- Sits on each end of a stator tooth, keeps the coil off the steel and guides the wire. Datum: the stack's end face, z = 0, outward positive; x runs outward from the motor's axis, y across the tooth.
- Tooth: 6 wide, with 0.25 film on both sides. Its last 3 mm are set back 0.85 at the sides and slot floor. The film ends 0.25 short of the stack's end and must overlap the insulation by 2.5.
- Coil: between x = 23.6 and 32.6, up to 3.9 thick, 0.8 mm wire, wound under tension. Both wire ends leave outward.
- Two square pins, 0.8 wide, at x = 34.6, y = ±1.8.
- A ring-shaped board rests at z = 7.4.
- Room: radius 21.5 to 37.5, and 15° to each side of the tooth's middle, where the next of the 12 teeth begins.
- 230 V drive, windings to 130 °C, dipped in resin and baked.
- 1.2 million a year; one shape for both ends.

PBT-GF30 V0 withstands the baking and flows into thin walls, and this many pieces pay for a multi-cavity mould.

The coil bends over a saddle 1.5 mm high and 6.5 mm wide, as wide as tooth and films. Its edges have a 1.2 mm radius to spare the enamel. Cheeks at both ends hold the turns. They rise 7.4 mm, 2 mm above the coil, and so also carry the board.

Aprons 0.8 mm thick reach 2.8 mm down into the set-back steel. The film laps them by 2.55 mm, which closes the path from wire to iron.

The outer cheek is split by a 6.2 mm gap, through which both wire ends reach the pins. A block behind it holds these in round seats of 1.05 mm. A 0.8 mm square measures 1.13 mm over its corners, so they bite and hold.

The model, in FreeCAD:

```python
"""Tooth insulator. A saddle between two cheeks on the end of a tooth. Its aprons reach into both slots, under the film; its block holds the two terminal pins."""

import math
import FreeCAD as App
import Part
from FreeCAD import Vector

LEAD_IN = 0.5
EDGE_BREAK = 0.3
CORNER_R = 0.5
MOULD_DRAFT = 0.6
TOOTH_W, SLOT_FLOOR, SHOE_ROOT, SHOE_L, SHOE_ANGLE, SLOT_R = 6, 33.2, 23.2, 1.9, 60, 0.5
APRON_T = 0.8
APRON_L = 2.8
FILM = 0.25
SADDLE_H, SADDLE_R, CHEEK_H, INNER_CHEEK, OUTER_CHEEK = 1.5, 1.2, 7.4, (1.7, 10.8), (1.4, 17.2)
COIL_STEPS = (23.6, 26, 29.5, 32.6)
BLOCK, BLOCK_H, WIRE_NOTCH_W = (3.3, 6.6), 4.4, 6.2
PIN_SPOT = (34.6, 1.8)
PIN_DEPTH = 3
PIN_SEAT_D = 1.05
BOX_PLAY = 0.1


def lean(height, angle):
    return height * math.tan(math.radians(angle))


def rounded_wire(corners, z=0):
    """A closed wire through corners given as (x, y, radius)."""
    points = [Vector(x, y, z) for x, y, _ in corners]
    bends = []
    for i, (_, _, radius) in enumerate(corners):
        p = points[i]
        if not radius:
            bends.append((p, None, p))
            continue
        a = (points[i - 1] - p).normalize()
        b = (points[(i + 1) % len(points)] - p).normalize()
        half_angle = a.getAngle(b) / 2
        reach = radius / math.tan(half_angle)
        middle = p + (a + b).normalize() * (radius / math.sin(half_angle) - radius)
        bends.append((p + a * reach, middle, p + b * reach))
    edges = []
    for i, (start, middle, end) in enumerate(bends):
        edges.append(Part.LineSegment(bends[i - 1][2], start).toShape())
        if middle is not None:
            edges.append(Part.Arc(start, middle, end).toShape())
    return Part.Wire(edges)


def rounded_rectangle(x, y, length, width, radius, z=0):
    """A rounded rectangle centred on x, y."""
    dx, dy = length / 2, width / 2
    return rounded_wire([(x - dx, y - dy, radius), (x + dx, y - dy, radius),
                         (x + dx, y + dy, radius), (x - dx, y + dy, radius)], z)


def drafted(x, y, length, width, radius, height, angle):
    """A rounded prism on z = 0 whose sides lean in by the draft angle."""
    inset = lean(height, angle)
    bottom = rounded_rectangle(x, y, length, width, radius)
    top = rounded_rectangle(x, y, length - 2 * inset, width - 2 * inset, radius - inset, height)
    return Part.makeLoft([bottom, top], True, True)


PIN_SPOTS = [(PIN_SPOT[0], side * PIN_SPOT[1]) for side in (1, -1)]


def tooth_side(step=0):
    """The half width, root and shoe corner of a tooth along x, with the slot's walls set back by step."""
    half = TOOTH_W / 2 - step
    root = SHOE_ROOT - lean(step, SHOE_ANGLE / 2)
    shoe = (root - SHOE_L * math.cos(math.radians(SHOE_ANGLE)), half + SHOE_L * math.sin(math.radians(SHOE_ANGLE)))
    return half, root, shoe


inner, outer = COIL_STEPS[0], COIL_STEPS[-1]
first, last = inner - INNER_CHEEK[0], outer + OUTER_CHEEK[0]

# Saddle
saddle_w = TOOTH_W + 2 * FILM
saddle = Part.makeBox(outer - inner + 2 * LEAD_IN, saddle_w, SADDLE_H, Vector(inner - LEAD_IN, -saddle_w / 2, 0))
saddle = saddle.makeFillet(SADDLE_R, [e for e in saddle.Edges
                                      if e.CenterOfMass.z > SADDLE_H - 0.01 and abs(e.CenterOfMass.y) > saddle_w / 2 - 0.01])

# Cheeks
cheeks = [drafted((first + inner) / 2, 0, INNER_CHEEK[0], INNER_CHEEK[1], EDGE_BREAK, CHEEK_H, MOULD_DRAFT)]
for side in (1, -1):
    cheeks.append(drafted((outer + last) / 2, side * (OUTER_CHEEK[1] + WIRE_NOTCH_W) / 4,
                          OUTER_CHEEK[0], (OUTER_CHEEK[1] - WIRE_NOTCH_W) / 2, EDGE_BREAK, CHEEK_H, MOULD_DRAFT))

# Terminal block
block = drafted(outer + BOX_PLAY + BLOCK[0] / 2, 0, BLOCK[0], BLOCK[1], CORNER_R, BLOCK_H, MOULD_DRAFT)

# Aprons
half, root, shoe = tooth_side()
back_half, back_root, _ = tooth_side(APRON_T)
apron_wire = rounded_wire([
    (first, back_half + lean(back_root - first, SHOE_ANGLE), 0),
    (first, shoe[1], 0),
    (shoe[0], shoe[1], 0),
    (root, half, SLOT_R),
    (SLOT_FLOOR, half, SLOT_R),
    (SLOT_FLOOR, OUTER_CHEEK[1] / 2, 0),
    (last, OUTER_CHEEK[1] / 2, EDGE_BREAK),
    (last, back_half, SLOT_R),
    (back_root, back_half, SLOT_R),
])
apron = Part.Face(apron_wire).extrude(Vector(0, 0, -APRON_L))
aprons = [apron, apron.mirror(Vector(0, 0, 0), Vector(0, 1, 0))]

insulator = saddle.multiFuse(cheeks + [block] + aprons).removeSplitter()

# Pin seats
for x, y in PIN_SPOTS:
    insulator = insulator.cut(Part.makeCylinder(PIN_SEAT_D / 2, PIN_DEPTH, Vector(x, y, BLOCK_H - PIN_DEPTH)))

result = insulator
Part.show(result)
```
